- The front half of a greeter robot's chest and shoulders, under a T-shirt. Needed: 20 a year.
- Datum: the trunk's vertical axis; heights from the floor.
- Columns at x = ±45, front faces 30 mm ahead of the axis, an M4 thread each at 705 mm.
- Metal frame inside: reaches x = ±104 and 807 mm high, with its upper corners bevelled by 24 mm and a touch sensor, 7 mm high, on each bevel. On each side two screw heads, 712 mm high and 30 mm ahead of and behind the axis, stand out to x = ±107.8.
- Shoulder bearing flanges, 60 mm across, on a cross axis 750 mm high; they stand out to x = ±109. The arms' brackets turn from x = ±115 outward.
- Neck: 75 mm across, turning, rises through the top from 816 mm.
- Loudspeaker: 44 mm cone, centred 645 mm high, 80 mm ahead of the axis; two touch sensors beside it reach 90 mm ahead.
- Belly cover below ends at 627.4 mm, about 216 × 196 mm.
- It goes on after the arms and neck, from the front.

The arms and neck are already in place when this shell goes on, so the openings for them must be open toward the back. Ending the shell 0.3 mm ahead of the middle plane does that: the 64 mm shoulder holes and the 80 mm neck hole become half-rounds that pass over the joints. They leave 2 mm round the flanges and 2.5 mm round the turning neck.

It is printed in PA12 and painted. The wall is 2.5 mm, and the outside is at most 222 mm wide, which stays 4 mm clear of the arms' brackets. Inside, only about 0.3 mm is left over the frame's front screw heads. A print this wide can be off by as much; the side, free at its rear edge, then springs out by some tenths, and the 4 mm leave room for that. The front stands about 99 mm ahead of the axis, so the skin lies close over the touch sensors. The top rounds in to the neck at 827 mm.

Four slots, 44 × 4 mm, let the speaker out. Two deep bosses carry the shell on the columns, each with a 4 mm seat for an M4 screw and a 10 mm bore for the driver.

CAD program (build123d, mm):

```python
"""Chest shell."""

import math
from bisect import bisect
from itertools import accumulate
from build123d import *

X, Y, Z = Vector(1, 0, 0), Vector(0, 1, 0), Vector(0, 0, 1)
SIDES = {1: "left", -1: "right"}
CLEAR = {2: 2.4, 3: 3.4, 4: 4.5, 5: 5.5, 6: 6.6}
WALL, SEAM = 2.5, 0.6  # covers, and the gap between two of them
SHOULDER_Z = 750
COLUMN_X = 45
COLUMN_D = 60
SHELL_SCREW_Z = dict(chest=(705,), belly=(545,), waist=(465,))
CHEST_SEAM_Z = 628  # the body covers are split to fit the printer
PANEL_Z = 645
HOUSING_FLANGE = 60
CHEST_ROWS = [(z, -w, w, -d, d, n, 0) for z, w, d, n in [(505, 102, 92, 2.6), (560, 104, 95, 2.9), (640, 109, 99, 3.4), (720, 111, 99, 4),
                                                         (770, 111, 90, 4), (797, 106, 76, 3.6), (816, 93, 61, 2.9), (827, 70, 50.6, 2.3)]]
NECK_D = 75


def rounds(way, spots, d, length, mode=Mode.ADD):
    """Cylinders that start at the spots and run along way."""
    with Locations(*[Plane(p, z_dir=way) for p in spots]):
        Cylinder(d / 2, length, align=(Align.CENTER, Align.CENTER, Align.MIN), mode=mode)


def holes(way, spots, d, depth):
    rounds(way, spots, d, depth, Mode.SUBTRACT)


def slab(xs, ys, zs, mode=Mode.ADD):
    """A box from and to along each axis."""
    with Locations((sum(xs) / 2, sum(ys) / 2, sum(zs) / 2)):
        Box(*(abs(b - a) for a, b in (xs, ys, zs)), mode=mode)


def even(rows, count):
    """Rows at even steps, on curves that pass through the given ones and never overshoot them."""
    steps = [math.hypot(b[0] - a[0], max(abs(v - u) for u, v in zip(a[1:5], b[1:5]))) for a, b in zip(rows, rows[1:])]
    rates = [[(v - u) / h for u, v in zip(a, b)] for a, b, h in zip(rows, rows[1:], steps)]
    slopes = [rates[0], *([2 * p * q / (p + q) if p * q > 0 else 0 for p, q in zip(a, b)] for a, b in zip(rates, rates[1:])), rates[-1]]
    out = []
    for i in range(count):
        s, k = i * sum(steps) / (count - 1), 0
        while k < len(steps) - 1 and s > steps[k]:
            s, k = s - steps[k], k + 1
        t, h = s / steps[k], steps[k]
        out.append([(1 + 2 * t) * (1 - t) ** 2 * a + t * (1 - t) ** 2 * h * p + t * t * (3 - 2 * t) * b + t * t * (t - 1) * h * q
                    for a, b, p, q in zip(rows[k], rows[k + 1], slopes[k], slopes[k + 1])])
    return out


def hoop_of(z, x0, x1, y0, y1, n, folds, count, widest):
    """A superellipse in two halves. Folds would ripple it; on this shell they are 0."""
    edges, mid = [], (y0 + y1) / 2 if widest is None else widest
    for side in (1, -1):
        fine = []
        for k in range(401):
            t = k * math.pi / 400
            u, v = abs(math.sin(t)) ** (2 / n) * (0 < k < 400), math.copysign(abs(math.cos(t)) ** (2 / n), math.cos(t))
            fine.append(Vector(-side * u * (x1 - x0) / 2, side * v * (y1 - mid if side * v > 0 else mid - y0), 0))
        run = [0, *accumulate((b - a).length for a, b in zip(fine, fine[1:]))]
        marks = [(bisect(run, s := run[-1] * k / count) - 1, s) for k in range(1, count)]
        points = [fine[0], *(fine[i] + (fine[i + 1] - fine[i]) * ((s - run[i]) / (run[i + 1] - run[i])) for i, s in marks), fine[-1]]
        points = [p + p.normalized() * (side * folds * math.cos(9 * math.pi * k / count)) + Vector((x0 + x1) / 2, mid, z) for k, p in enumerate(points)]
        edges.append(Edge.make_spline(points, [X * (k * side * run[-1] / count) for k in (-1, 1)], parameters=list(range(count + 1)), scale=False))
    return Wire(edges)


def skin(rows, wall=0, ends=(0, 0), count=14, steps=20, widest=None):
    """A smooth body along z through rows. With a wall it is the room inside, whose two ends lie in by ends (out, if negative)."""
    rows = even(rows, steps)
    near = [(rows[max(k - 1, 0)], rows[min(k + 1, steps - 1)]) for k in range(steps)]
    rows = [[r[0], *(r[i] + wall * math.hypot(1, (b[i] - a[i]) / (b[0] - a[0])) * (1 if i % 2 else -1) for i in range(1, 5)), *r[5:]] for r, (a, b) in zip(rows, near)]
    if any(ends):
        def at(z):
            k = min(max(bisect([r[0] for r in rows], z), 1), steps - 1)
            return [a + (b - a) * (z - rows[k - 1][0]) / (rows[k][0] - rows[k - 1][0]) for a, b in zip(rows[k - 1], rows[k])]
        low, high = rows[0][0] + ends[0], rows[-1][0] - ends[1]
        rows = even([at(low), *(r for r in rows[1:-1] if low + 0.3 < r[0] < high - 0.3), at(high)], steps)
    return Solid.make_loft([hoop_of(*r, count, widest) for r in rows])


def trunk_half(rows, closed, side, heights):
    """The front (-1) or back (1) half of a body cover, with deep bosses that reach the columns."""
    seats = [Vector(k * COLUMN_X, side * COLUMN_D / 2, z) for k in SIDES for z in heights]
    with BuildPart() as half:
        add(skin(rows))
        with BuildPart(mode=Mode.SUBTRACT):
            add(skin(rows, WALL, (-1, WALL if closed else -1)))
            holes(Y * side, seats, 15, 120)
        slab((-200, 200), (side * SEAM / 2, side * 200), (0, 1000), Mode.INTERSECT)
        holes(Y * side, seats, CLEAR[4], 10)
        holes(Y * side, [p + Y * (side * 4) for p in seats], 10, 120)
    return half.part


def chest_half(side):
    with BuildPart() as half:
        add(trunk_half(CHEST_ROWS, True, side, SHELL_SCREW_Z["chest"]))
        slab((-200, 200), (-200, 200), (CHEST_SEAM_Z, 1000), Mode.INTERSECT)
        holes(Z, [(0, 0, 800)], NECK_D + 5, 40)
        holes(X, [(-130, 0, SHOULDER_Z)], HOUSING_FLANGE + 4, 260)
    return half.part


with BuildPart() as chest:
    add(chest_half(-1))
    with BuildSketch(Plane.XZ.offset(85)):  # speaker grille
        with Locations((0, PANEL_Z)), GridLocations(1, 7, 1, 4):
            SlotOverall(44, 4)
    extrude(amount=30, mode=Mode.SUBTRACT)

result = chest.part
```
